The hollow shaft in a screw actuator turns a bronze nut at 1,440 rpm while the screw slides through it. Quantity: 360 a year.

From its lower end, z upward:
- A code disc's hub covers z = 0 to 5.3. It screws on at the end, locks the stack above it, and centres in an 8.02 mm bore from z = 3.1.
- Pulley, bore 8 mm: z = 5.3 to 12.8, with an M2 set screw at 11.15. A spacer follows to 18.1.
- Two bearings, 8 × 16 × 5 mm: z = 18.1 to 28.1. They take thrust of 140 N at peak.
- Nut: a 7.98 mm h7 spigot, 3.8 mm long, is bonded in from the top; its shoulder, 10.6 mm across, rests at z = 33.6. Its seat must run within 0.01 mm of the bearings' axis. The screw's guide has 0.05 mm of play each way for what the fits add.
- The 5 mm screw comes down to z = 1.4.
- The housing bore above the bearings is 13 mm. A 2 mm pin can enter from the side at z = 30.1 to hold the shaft.
- Torque: 95 mNm at peak.

Everything sits on one 8 mm journal, so hub, pulley, spacer and bearings all go on from below and clamp against one shoulder at z = 28.1. An M8 × 0.5 thread, 3 mm long with a relief behind it, takes the hub.

The 5.5 mm bore clears the screw and leaves a wall of 1.25 mm, 0.95 mm at the flat for the pulley's set screw and 0.9 mm at the thread's relief. Even a tube with 0.9 mm of wall all along would see only 95 × 3.65 / 189 = 1.8 MPa of shear at peak torque, so strength doesn't decide the steel. I take 303 stainless because it turns cleanly and won't rust on the ground seats.

The head is 10.6 mm across, which clears the 13 mm housing bore. It holds an 8 mm H6 seat for the nut, 4 mm deep, so the spigot can't bottom. Journal, shoulder and nut seat are ground last in one holding, to keep the seat within 0.01 mm. The spigot's play lets the nut itself sit a further (8 − 7.98) / 2 = 0.01 mm off, or (8.009 − 7.965) / 2 = 0.022 mm at the limits of H6 and h7, and the screw's guide takes that up.

A flat lets the pulley's set screw bite without raising a burr on the fit. The 2 mm side hole takes the holding pin and vents the bore below the nut.

The part in build123d (millimetres):

```python
"""Spindle, z from its lower end. BEARING_Z, SPINDLE_Z, TOMMY_Z and PULLEY_Z count from a point 35.4 mm below that end."""

from build123d import *

FINE = 0.5  # pitch of all fine threads
EDGE = 0.3
BEARING_Z, BEARING_D, BEARING_BORE, BEARING_W = 53.5, 16, 8, 5  # a duplex pair of size 688, back to back; its faces are ground so that 30 N of preload closes them
BEARING_TOP = BEARING_Z + 2 * BEARING_W
SPINDLE_Z, SPINDLE_BORE_D, SPINDLE_HEAD, SPINDLE_THREAD, SPINDLE_RELIEF_L = 35.4, 5.5, (10.6, 5.5), 3, 0.9
TOMMY_Z, TOMMY_D = 65.5, 2  # a pin through the housing's side holds the spindle while its hub is tightened; the hole also vents the bore
NUT_SPIGOT = (8, 3.8)
PULLEY_Z = 40.7
PULLEY_L = 7.5


def outline(points, plane=Plane.XY):
    """A closed sketch through points; a third number is the radius of an arc to that point, positive clockwise."""
    with BuildSketch(plane) as sketch:
        with BuildLine():
            for a, b in zip(points, points[1:] + points[:1]):
                RadiusArc(a[:2], b[:2], b[2]) if len(b) > 2 else Line(a[:2], b[:2])
        make_face()
    return sketch.sketch


def section(*runs):
    """The half section of a turned piece: (r, z) points up the outside, then those up the inside."""
    outside, inside = runs[0], runs[1] if len(runs) > 1 else [(0, runs[0][0][1]), (0, runs[0][-1][1])]
    back = [(*a[:2], *(-r for r in b[2:])) for a, b in zip(inside, inside[1:] + [inside[-1][:2]])][::-1]
    return outline(outside + back, Plane.XZ)


def groove(d0, d1, z0, z1):
    return outline([(d0 / 2, z0), (d1 / 2, z0), (d1 / 2, z1), (d0 / 2, z1)], Plane.XZ)


def ring(d, z0, z1, edge=EDGE):
    """A diameter from z0 to z1 with both ends chamfered; a negative edge for a bore."""
    return [(d / 2 - edge, z0), (d / 2, z0 + abs(edge)), (d / 2, z1 - abs(edge)), (d / 2 - edge, z1)]


def relief(d):
    """The root diameter of the relief behind a fine outside thread."""
    return d - 1.4 * FINE


UP = (Align.CENTER, Align.CENTER, Align.MIN)
SPINDLE_SHOULDER = BEARING_TOP - SPINDLE_Z
SPINDLE_L = SPINDLE_SHOULDER + SPINDLE_HEAD[1]
SPINDLE_FLAT = (3.7, PULLEY_Z + PULLEY_L - SPINDLE_Z - 3.6, 4)  # height over the axis, start and length
SPINDLE_OUTSIDE = [*ring(BEARING_BORE, 0, SPINDLE_SHOULDER, 0.4)[:2], (BEARING_BORE / 2, SPINDLE_SHOULDER), (SPINDLE_HEAD[0] / 2, SPINDLE_SHOULDER), *ring(SPINDLE_HEAD[0], 0, SPINDLE_L, 0.2)[2:]]
SPINDLE_INSIDE = [(SPINDLE_BORE_D / 2, 0), (SPINDLE_BORE_D / 2, SPINDLE_L - NUT_SPIGOT[1] - 0.2), (NUT_SPIGOT[0] / 2, SPINDLE_L - NUT_SPIGOT[1] - 0.2), *ring(NUT_SPIGOT[0], 0, SPINDLE_L, -EDGE)[2:]]

with BuildPart() as spindle:
    revolve(section(SPINDLE_OUTSIDE, SPINDLE_INSIDE), Axis.Z)
    revolve(groove(relief(BEARING_BORE), BEARING_D, SPINDLE_THREAD, SPINDLE_THREAD + SPINDLE_RELIEF_L), Axis.Z, mode=Mode.SUBTRACT)
    with Locations((SPINDLE_FLAT[0] + 1, 0, SPINDLE_FLAT[1])):
        Box(2, BEARING_BORE, SPINDLE_FLAT[2], align=UP, mode=Mode.SUBTRACT)
    with Locations(Plane((0, 0, TOMMY_Z - SPINDLE_Z), z_dir=(1, 0, 0))):
        Cylinder(TOMMY_D / 2, SPINDLE_HEAD[0], align=UP, mode=Mode.SUBTRACT)

result = spindle.part
```
